Design the middle housing of a robot's suction tool, 1,500 a year. Heights start at its rear joint, where it sits on a ring 65 mm across with a locating lip 63.1 mm wide and 1.1 high, which stops at y ±23 to clear the screws. M3x16 screws, driven from the front, enter the ring at x ±11.2, y ±28 and need 4.8 mm of thread there. At height 42.5 an end plate closes it, 73.4 x 48.8 mm, and enters it with a locating lip 69.9 mm across in x and 1.2 high, within y ±9; M2.5 screws at x ±26.5, y ±19.2 come through that plate and reach 4.6 mm past the joint. Inside, a pump 27 mm in diameter lies along x at height 16.2, from x -31.3 to 31.5, with lugs out to y ±22.3; it is already on the end plate when the housing goes over it. An indicator lens 2.6 mm across shows on the +y side, 1 mm from the front joint. A bump puts 6.3 N·m on the rear joint. The motor gives off about 2.4 W, and people touch the outside.

The pump is 62.8 mm long and the opening at the ring only 61.4 mm, so this housing swells from 65 mm at the ring to 74 mm across and takes the works from the front. The front room is 70 mm long and 45.8 wide.

It is milled from 6061-T6 bar from both ends. 1,500 a year would not repay a die, the metal spreads the motor's heat, and its threads stand repeated opening. Every pocket opens toward one end, with 3.2 mm corners for a 6 mm cutter in the main rooms. Stepped floors follow the slopes of the outside, so the metal stays thin there; the flats are 1.5 mm thick at the front joint.

The M3 heads sit in 6.5 mm pockets at height 11.2, which leaves 4.8 mm of a 16 mm screw for the ring. On the worst screw the bump puts about 66 N. M2.5 threads for the end plate are 5.5 mm deep, in corner bosses. The lens hole is drilled afterwards in a jig, and breaks into the front joint.

CAD program (CadQuery, mm):

```python
"""Shell: the middle housing. Z runs forward, toward the suction cup.

The rear joint, where the brief's heights start, lies at Z = 10.8. The base is the brief's end plate.
"""

import cadquery as cq
from math import atan2, copysign, cos, radians, sin, sqrt, tan

RING_R = 32.5
RING_H = 10.8
SEAM_Z = 53.3  # shell meets base
CROWN = (37, 32.7, 13)  # radius of the arched ends, half width over the flats, corner radius
SEAM = (36.7, 24.4, 10)
TAPER = 0.7  # the sides lean in toward the cup
NECK_Z, NECK_BLEND = 22.8, 20  # the cone from the ring meets the sides
SHOULDER_Z, SHOULDER_BLENDS = (27.7, 35.8), (5, 9)  # the slope down to the flats
POCKET_AT, POCKET_D, POCKET_Z = (11.2, 28), 6.5, 22  # pockets of the M3 screws
CORNER_AT = (26.5, 19.2)
LENS_Z = 52.3
LENS_D = 2.6
BORE_R = 30.7  # room in ring and shell
LIP_R = 31.55
LIP_H = 1.1
PILOT_PLAY = 0.05
SCREW_BOSS_R, POCKET_BOSS_R, CORNER_BOSS_R = 3.1, 4.3, 3
ROOM_R, ROOM_HALF, ROOM_Z = 35, 22.9, 22  # oblong room in the shell
ROOM_STEPS, ROOM_STEP_HALF, ROOM_STEP_CORNER = ((17, 33.3), (14, 32.2)), 15.7, 5.2  # Z and radius under the cone
BORE_STEPS = ((27.5, 31), (30, 28.6), (32.5, 26.2), (34.5, 24.4))  # Z and half width under the shoulder
SHELL_HOLE_D = 3.2
DEEP_R = 3.2
CORNER_THREAD_DEEP = 5.5
BLIND_EXTRA = 1


def four(at):
    """A place and its mirror images in X and Y."""
    return [(sx * at[0], sy * at[1]) for sx, sy in ((1, 1), (-1, 1), (-1, -1), (1, -1))]


def polar(r, angle):
    return r * cos(radians(angle)), r * sin(radians(angle))


def level(z):
    return cq.Workplane("XY", origin=(0, 0, z))


def oblong_radius(section, angle):
    """From the axis to the outline of a circle with two flats and rounded corners."""
    r, half, corner = section
    cy = half - corner
    cx = sqrt((r - corner) ** 2 - cy ** 2)
    ux, uy = (abs(v) for v in polar(1, angle))
    if atan2(uy, ux) <= atan2(cy, cx):
        return r
    if atan2(uy, ux) >= atan2(half, cx):
        return half / uy
    return cx * ux + cy * uy + sqrt(corner ** 2 - (cx * uy - cy * ux) ** 2)


def guide(corners, radii, z):
    """The offset at Z on a rounded polyline of (Z, offset)."""
    for before, corner, after, r in zip(corners, corners[1:], corners[2:], radii):
        a0 = atan2(corner[1] - before[1], corner[0] - before[0])
        a1 = atan2(after[1] - corner[1], after[0] - corner[0])
        reach = r * tan(abs(a1 - a0) / 2)  # from the corner to the ends of its arc
        start = corner[0] - reach * cos(a0)
        if start < z < corner[0] + reach * cos(a1):
            side = copysign(1, a1 - a0)
            center_z = start - side * r * sin(a0)
            center_v = corner[1] - reach * sin(a0) + side * r * cos(a0)
            return center_v - side * sqrt(r ** 2 - (z - center_z) ** 2)
    for (z0, v0), (z1, v1) in zip(corners, corners[1:]):
        if z <= z1:
            break
    return v0 + (v1 - v0) * (z - z0) / (z1 - z0)


def skin_radius(angle, z):
    """The shell swells from the ring's circle to the crown, then falls over the shoulder to the oblong of the seam."""
    swell, fall = CROWN[0] - RING_R, CROWN[1] - SEAM[1]
    neck = guide(((RING_H, 0), (NECK_Z, swell), (SEAM_Z, swell)), (NECK_BLEND,), z) / swell
    shoulder = guide(((RING_H, 0), (SHOULDER_Z[0], 0), (SHOULDER_Z[1], fall), (SEAM_Z, fall)), SHOULDER_BLENDS, z) / fall
    upper = RING_R + (oblong_radius(CROWN, angle) - RING_R) * neck
    lower = oblong_radius(tuple(v + (SEAM_Z - z) * tan(radians(TAPER)) for v in SEAM), angle)
    return upper + (lower - upper) * shoulder


def shell_skin(rows=35, spokes=72):
    sections = []
    for k in range(rows):
        z = RING_H + (SEAM_Z - RING_H) * k / (rows - 1)
        points = [cq.Vector(*polar(skin_radius(a, z), a), z) for a in (360 * i / spokes for i in range(spokes))]
        spline = cq.Edge.makeSpline(points, periodic=True, parameters=[float(i) for i in range(spokes + 1)])
        sections.append(cq.Wire.assembleEdges([spline]))
    return cq.Solid.makeLoft(sections)


def room(r, half, bosses, corner):
    """A milled pocket: a circle between two flats, less bosses (places, radius), with the cutter's radius in each corner."""
    pocket = cq.Sketch().circle(r - corner).rect(2 * r, 2 * (half - corner), mode="i")
    for places, radius in bosses:
        pocket = pocket.push(places).circle(radius + corner, mode="s").reset()
    outline = pocket.wires().val()
    return cq.Sketch().face(outline.offset2D(corner)[0])


def rooms_from_ring():
    """The shell's pockets that open toward the ring, each with the Z of its floor."""
    screws, pockets = (four(POCKET_AT), SCREW_BOSS_R), (four(POCKET_AT), POCKET_BOSS_R)
    return [(room(LIP_R + PILOT_PLAY, RING_R, [screws], DEEP_R), RING_H + LIP_H + 0.2), (room(BORE_R, RING_R, [screws], DEEP_R), POCKET_Z - 2),
            *[(room(BORE_R, half, [pockets], DEEP_R), z) for z, half in BORE_STEPS]]


def rooms_from_base():
    """The shell's pockets that open toward the base, each with the Z of its floor."""
    return [(room(ROOM_R, ROOM_HALF, [(four(CORNER_AT), CORNER_BOSS_R)], DEEP_R), ROOM_Z),
            *[(room(r, ROOM_STEP_HALF, [], ROOM_STEP_CORNER), z) for z, r in ROOM_STEPS]]


shell = cq.Workplane(obj=shell_skin())
for mouth, rooms in ((RING_H - 1, rooms_from_ring()), (SEAM_Z + 1, rooms_from_base())):
    for sketch, floor in rooms:
        shell = shell.cut(level(min(mouth, floor)).placeSketch(sketch).extrude(abs(floor - mouth)))
        mouth = floor

shell = (
    shell
    .cut(level(POCKET_Z).pushPoints(four(POCKET_AT)).circle(POCKET_D / 2).extrude(SEAM_Z))
    .cut(level(POCKET_Z).pushPoints(four(POCKET_AT)).circle(SHELL_HOLE_D / 2).extrude(-POCKET_Z))
    # M2.5
    .cut(level(SEAM_Z).pushPoints(four(CORNER_AT)).circle(1.25).extrude(-CORNER_THREAD_DEEP))
    .cut(level(SEAM_Z).pushPoints(four(CORNER_AT)).circle(1.025).extrude(-(CORNER_THREAD_DEEP + BLIND_EXTRA)))
    .cut(cq.Workplane("XZ", origin=(0, SEAM[1], LENS_Z)).circle(LENS_D / 2).extrude(3, both=True))
)

result = shell
```
